A rental drone's battery drops in from above and must sit firmly through hard landings. This part carries it. Origin: the aircraft's upright axis at arm height; x left, y to the tail, z up.

- Battery: 132 mm wide, 67 deep, 141 high, 2.3 kg, centred on y = 98.75. Its bottom must stand at z = -89.1, on a 3 mm rubber pad.
- Latches: two, on the front face at x = ±26, each 16 mm wide. They spring out 2.2 mm and catch upward at z = -59.
- Front support: a partition whose rear face is at y = 62.9, with M4 holes at x = ±74, z = -42.
- Rear support: a flat underside at z = -24, with M3 threads at x = ±20, y = 145.
- Pump, 0.38 kg, hung underneath by M3 screws at x = ±22, y = 85 and y = 121.
- Shock: 3 g. Wet surroundings.
- 1,500 a year.

Two supports at different heights and a load between them call for a stirrup: down the partition, under the battery, up behind it and out under the rear support. One laser-cut sheet of 1.9 mm 5052-H32, folded, does all of it.

The floor is 110 mm wide. At 3 g it carries 2.7 x 9.81 x 3 = 79 N over 72 mm, so 1.4 N·m, or about 21 MPa. The sheet's thickness is ample there.

Ears at the front reach out to x = ±82, because the M4 screws sit outboard of the battery. Side tabs 22 mm high leave the battery 0.4 mm of play on each side, and the uprights leave 0.45 mm front and back. At that gap the latches overlap the sheet by 1.75 mm. They catch under the top edge of windows 42 x 18 mm, much wider than the latches, so only the height needs care. An edge at z = -59, exactly where the latches catch, would have no play: a pad 0.3 mm too thick or a fold 0.2 mm out would keep them from springing in, as so broad a rubber pad hardly yields to a hand. Both together take 0.5 mm, so the edge stands 0.8 mm above the catch, at -67.2 + 9 = -58.2, which still leaves 0.3 mm. The battery can lift a nominal 0.8 mm.

The part in build123d (millimetres):

```python
"""Battery shelf."""

import functools
import math
from build123d import *

SUMP_FLOOR = -24
SOCKET_Y, SOCKET_HOLES = 145, (-20, 20)
GUIDE_PLAY = 0.4
TANK_BACK = 58
INSERT_COLLAR = 3
SHEET, BEND_R = 1.9, 2
DIVIDER_Y = TANK_BACK + INSERT_COLLAR
SHELF_HALF, SHELF_Z, SHELF_BACK, SHELF_SCREWS = 55, -94, 134.6, [(-74, -42), (74, -42)]
BATTERY = (132, 67, 141)
BATTERY_Y = 98.75
SHELF_TAB = (40, 22)  # length and height of the tabs beside the battery
WINDOW_X, WINDOW_Z, WINDOW_HIGH = 26, -67.2, 18  # the shelf's windows, in which the battery latches, 0.8 below their top edge
PUMP_Y, PUMP_FEET = 115, [(x, y) for x in (-30, 6) for y in (-22, 22)]
PUMP_SCREWS = [(-y, PUMP_Y + x) for x, y in PUMP_FEET]
ADD = Mode.ADD
CUT = Mode.SUBTRACT
ALONG_X = Plane((0, 0, 0), x_dir=(0, 1, 0), z_dir=(1, 0, 0))


def sin(degrees):
    return math.sin(math.radians(degrees))


def tan(degrees):
    return math.tan(math.radians(degrees))


def outline(points, r=0):
    """A flat face through the points, with corners of radius r; a point's third number is its own radius."""
    if sum(a[0] * b[1] - a[1] * b[0] for a, b in zip(points, [*points[1:], points[0]])) < 0:
        points = points[::-1]
    edges, corners = [], []
    for before, here, after in zip([points[-1], *points], points, [*points[1:], points[0]]):
        p, radius = Vector(here[:2]), here[2] if len(here) > 2 else r
        a, b = (Vector(before[:2]) - p).normalized(), (Vector(after[:2]) - p).normalized()
        half = a.get_angle(b) / 2
        corners.append((p + a * radius / tan(half), p + (a + b).normalized() * (radius / sin(half) - radius), p + b * radius / tan(half)) if radius else (p,))
    for here, after in zip(corners, [*corners[1:], corners[0]]):
        edges += [Edge.make_three_point_arc(*here)] * (len(here) > 1) if len(here) > 1 else []
        edges += [Edge.make_line(here[-1], after[0])] if (here[-1] - after[0]).length > 1e-6 else []
    return Face(Wire(edges))


def slot(a, b, width):
    """A bar with round ends, from centre a to centre b."""
    a, b = Vector(a[:2] if isinstance(a, tuple) else (a.X, a.Y)), Vector(b[:2] if isinstance(b, tuple) else (b.X, b.Y))
    way = (b - a).normalized() * width / 2
    side = Vector(-way.Y, way.X)
    return outline([tuple(p)[:2] for p in (a - way - side, b + way - side, b + way + side, a - way + side)], width / 2)


def raised(sketch, z0, z1, mode=ADD, draft=0, at=Plane.XY):
    """Extrudes the sketch from z0 to z1 of that plane; with draft it narrows toward z1."""
    if not draft:
        return extrude(at.location * Pos(0, 0, z0) * sketch, amount=z1 - z0, dir=at.z_dir, mode=mode)
    solid = Solid.extrude_taper(sketch, (0, 0, abs(z1 - z0)), draft)
    return add(at.location * Pos(0, 0, z0) * (solid if z1 > z0 else solid.mirror(Plane.XY)), mode=mode)


def pegs(d, places, z0, z1, mode=ADD, draft=0, at=Plane.XY):
    """Round bosses or holes of diameter d at z0; with draft they narrow toward z1."""
    length, made = abs(z1 - z0), []
    for x, y in places:
        foot = Plane(at.from_local_coords((x, y, z0)), x_dir=at.x_dir, z_dir=at.z_dir * math.copysign(1, z1 - z0))
        made.append(Solid.make_cone(d / 2, d / 2 - length * tan(draft), length, foot) if draft else Solid.make_cylinder(d / 2, length, foot))
    return add(made, mode=mode)


def block(x0, x1, y0, y1, z0, z1, mode=ADD):
    return add(Solid.make_box(x1 - x0, y1 - y0, z1 - z0, Plane((x0, y0, z0))), mode=mode)


FRONT_VIEW = Plane.XZ  # sketch x is x, sketch y is z, and its z runs to the nose


def bent(line, r=BEND_R):
    """The section of a sheet that lies to the left of that line of outer corners."""
    ways = [(Vector(b) - Vector(a)).normalized() for a, b in zip(line, line[1:])]
    lefts = [Vector(-way.Y, way.X) * SHEET for way in ways]
    one, other = [line[0]], [tuple(Vector(line[0]) + lefts[0])[:2]]
    for point, a, b, p, q in zip(line[1:], ways, ways[1:], lefts, lefts[1:]):
        left_turn = a.cross(b).Z > 0
        one.append((*point, r + SHEET * left_turn))
        other.append((*tuple(Vector(point) + p + q)[:2], r + SHEET * (not left_turn)))
    return outline([*one, line[-1], tuple(Vector(line[-1]) + lefts[-1])[:2], *other[::-1]])


SHELF_LINE = [(DIVIDER_Y + SHEET, SHELF_SCREWS[0][1] + 8), (DIVIDER_Y + SHEET, SHELF_Z), (SHELF_BACK, SHELF_Z), (SHELF_BACK, SUMP_FLOOR - SHEET), (SOCKET_Y + 7, SUMP_FLOOR - SHEET)]
SHELF_EAR = (SHELF_SCREWS[1][0] + 8, SHELF_SCREWS[0][1] - 8)  # half width and bottom of its ears
TAB_HALF = BATTERY[0] / 2 + GUIDE_PLAY + SHEET
TAB_LINE = [(-TAB_HALF, SHELF_Z + SHELF_TAB[1]), (-TAB_HALF, SHELF_Z), (TAB_HALF, SHELF_Z), (TAB_HALF, SHELF_Z + SHELF_TAB[1])]
SHELF_WINDOWS = [((x - 12, WINDOW_Z), (x + 12, WINDOW_Z), WINDOW_HIGH) for x in (-WINDOW_X, WINDOW_X)]


@functools.cache
def make_battery_shelf():
    with BuildPart() as shelf:
        raised(bent(SHELF_LINE), -SHELF_HALF, SHELF_HALF, at=ALONG_X)
        block(-SHELF_EAR[0], SHELF_EAR[0], SHELF_LINE[0][0], SHELF_LINE[0][0] + SHEET, SHELF_EAR[1], SHELF_LINE[0][1])
        raised(bent(TAB_LINE), -BATTERY_Y - SHELF_TAB[0] / 2, -BATTERY_Y + SHELF_TAB[0] / 2, at=FRONT_VIEW)
        pegs(4.5, SHELF_SCREWS, -50, -70, CUT, at=FRONT_VIEW)
        for a, b, width in SHELF_WINDOWS:
            raised(slot(a, b, width), -50, -140, CUT, at=FRONT_VIEW)
        pegs(3.4, PUMP_SCREWS, SHELF_Z - 1, SHELF_Z + 3, CUT)
        pegs(3.8, [(x, SOCKET_Y) for x in SOCKET_HOLES], SUMP_FLOOR - 3, SUMP_FLOOR + 1, CUT)
    return shelf.part


result = make_battery_shelf()
```
